Our exoskeleton carries its battery in a plastic backpack shell that closes onto a flat aluminium plate behind the wearer. Sweat and cleaning water must stay out, and if a cell fails, the gas should leave by the vents underneath and not along the joint beside the wearer. Design the seal for that joint.

The shell's rim is a rectangle of 260 × 272 mm outside, with 24 mm corner radii and a 2 mm wall. Posts inside the shell stand on the plate and fix the gap between rim and plate at 1 mm. Four M4 screws at the corners close it, so there is little force to spare along the thin sides. The seal will be bonded to the plate and must survive the shell being lifted for service. We build 100 a year.

The wall is thin and is held only at its corners, so a firm rubber would bow it out between the screws. Closed-cell foam seals with little force and doesn't soak up water.

I make it 1.5 mm thick. In the 1 mm gap it is squeezed by a third, and since the posts set the gap, overtightening can't crush it.

The ring follows the rim's outside, 260 × 272 mm with 24 mm corners, and is 4 mm wide. The 2 mm wall bears on its outer half; the rest lies inside and allows for a shell that sits slightly off or has shrunk unevenly. It also gives twice the wall's width for bonding.

It is cut in one piece from sheet, so there is no joint to leak. The foam left over from the middle is cheap at this number.

CAD program (CadQuery, mm):

```python
"""Rim gasket."""

import cadquery as cq

PACK_W = 260
PACK_H = 272
PACK_CORNER = 24
RIM_GASKET_W, RIM_GASKET_T = 4, 1.5  # closed-cell foam; the pillars let the shell squeeze it by a third

opening = (
    cq.Workplane("XY")
    .rect(PACK_W - 2 * RIM_GASKET_W, PACK_H - 2 * RIM_GASKET_W)
    .extrude(RIM_GASKET_T)
    .edges("|Z")
    .fillet(PACK_CORNER - RIM_GASKET_W)
)

gasket = (
    cq.Workplane("XY")
    .rect(PACK_W, PACK_H)
    .extrude(RIM_GASKET_T)
    .edges("|Z")
    .fillet(PACK_CORNER)
    .cut(opening)
)

result = gasket
```
